On top of each drone motor a two-blade rocker tilts like a see-saw. This part carries it. Datum: the flat top of the motor's cap, z up; the rocker lies along x.

- Cap: flat to 68 mm diameter, four M5 threads 12 deep on a 48 mm circle at 45 degrees. The shaft's head, 24 mm across and 2.5 high, stands in the middle.
- Rocker: 22 wide, 13 thick, 24 wide over its bush flanges. It tilts about a 6 mm shoulder screw along y at z 14; the shoulder is 40 long.
- It swings 4 degrees freely each way, then presses a rubber cushion, 32 x 22 x 3, that lies under it. At 5 degrees metal must stop it.
- Thrust 445 N along z, either way; torque 31 N m about z.
- Rain, 2,900 rpm.
- 800 a year.

The free swing sets the heights. At 4 degrees the rocker's underside, 16 mm out, is 6.4 above the cap. Less the 3 mm cushion, that leaves a floor of 3.4. At 5 degrees the underside is 5.6 high at x = 21.5, so two lands of that height stand there as stops. The base is a 62 mm disc cut off at ±21.5, where the lands end.

Two ears, 7.7 thick and 16 wide, hold the screw's shoulder. They stand 24.4 apart, which gives the bush flanges 0.2 a side. Torque pushes each ear sideways with 31 N m / 32 mm = 970 N, 10.6 above the floor: 31 MPa in bending, light work for 7075.

The M5 heads fit in the corners between ears and lands. A 24.1 mm hole centres the yoke on the shaft's head. Ears, lands and floor must agree to a tenth or so, so all are milled from one piece, and the pin's bore is reamed through both ears.

The part in CadQuery (millimetres):

```python
"""Hub yoke. Heights count from the motor's foot, so the flat top of the cap lies at z 98."""

import math
import cadquery as cq

CLEAR = {3: 3.4, 4: 4.5, 5: 5.5, 6: 6.6, 8: 9}  # ISO 273, medium
CAP_TOP = 98
HEAD_D = 24
YOKE_D, YOKE_PCD, YOKE_FLAT, YOKE_EAR_L, YOKE_EARS = 62, 48, 21.5, 16, (-19.9, -12.2, 12.2, 19.9)
TEETER_Z = 112
TEETER = 4
TEETER_PIN = 6
CUSHION_T, CUSHION_X, TEETER_CUSHION = 3, 16, 1  # beyond its free swing the rocker presses a rubber cushion, by so many degrees
LAND_X, LAND_W = 16.5, 16  # then it meets a land of the yoke
ROCKER_T = 13


def under_rocker(x, lean):
    """Height of the leaning rocker's underside, at a distance from the shaft."""
    return TEETER_Z - (ROCKER_T / 2 + x * math.sin(math.radians(lean))) / math.cos(math.radians(lean))


YOKE_TOP, YOKE_FLOOR, LAND_TOP = TEETER_Z + 5.5, under_rocker(CUSHION_X, TEETER) - CUSHION_T, under_rocker(YOKE_FLAT, TEETER + TEETER_CUSHION)

base = cq.Workplane("XY", origin=(0, 0, CAP_TOP))
floor = cq.Workplane("XY", origin=(0, 0, YOKE_FLOOR))

plate = (
    base.circle(YOKE_D / 2)
    .extrude(YOKE_FLOOR - CAP_TOP)
    .intersect(base.rect(2 * YOKE_FLAT, YOKE_D).extrude(YOKE_FLOOR - CAP_TOP))
)
ears = (
    floor.pushPoints([(0, sum(YOKE_EARS[:2]) / 2), (0, sum(YOKE_EARS[2:]) / 2)])
    .rect(YOKE_EAR_L, YOKE_EARS[3] - YOKE_EARS[2])
    .extrude(YOKE_TOP - YOKE_FLOOR)
)
lands = (
    floor.pushPoints([(side * (LAND_X + YOKE_FLAT) / 2, 0) for side in (1, -1)])
    .rect(YOKE_FLAT - LAND_X, LAND_W)
    .extrude(LAND_TOP - YOKE_FLOOR)
)
pilot = base.circle((HEAD_D + 0.1) / 2).extrude(YOKE_FLOOR - CAP_TOP)  # pilot on the shaft's head
screw_holes = (
    base.polarArray(YOKE_PCD / 2, 45, 360, 4)
    .circle(CLEAR[5] / 2)
    .extrude(YOKE_FLOOR - CAP_TOP)
)
pin_bore = (
    cq.Workplane("XZ", origin=(0, 0, TEETER_Z))
    .circle((TEETER_PIN + 0.03) / 2)
    .extrude(YOKE_EARS[3], both=True)
)

yoke = (
    plate.union(ears)
    .union(lands)
    .cut(pilot)
    .cut(screw_holes)
    .cut(pin_bore)
    .edges(cq.selectors.NearestToPointSelector((0, YOKE_EARS[0], TEETER_Z)))
    .chamfer(0.3)
)

result = yoke
```
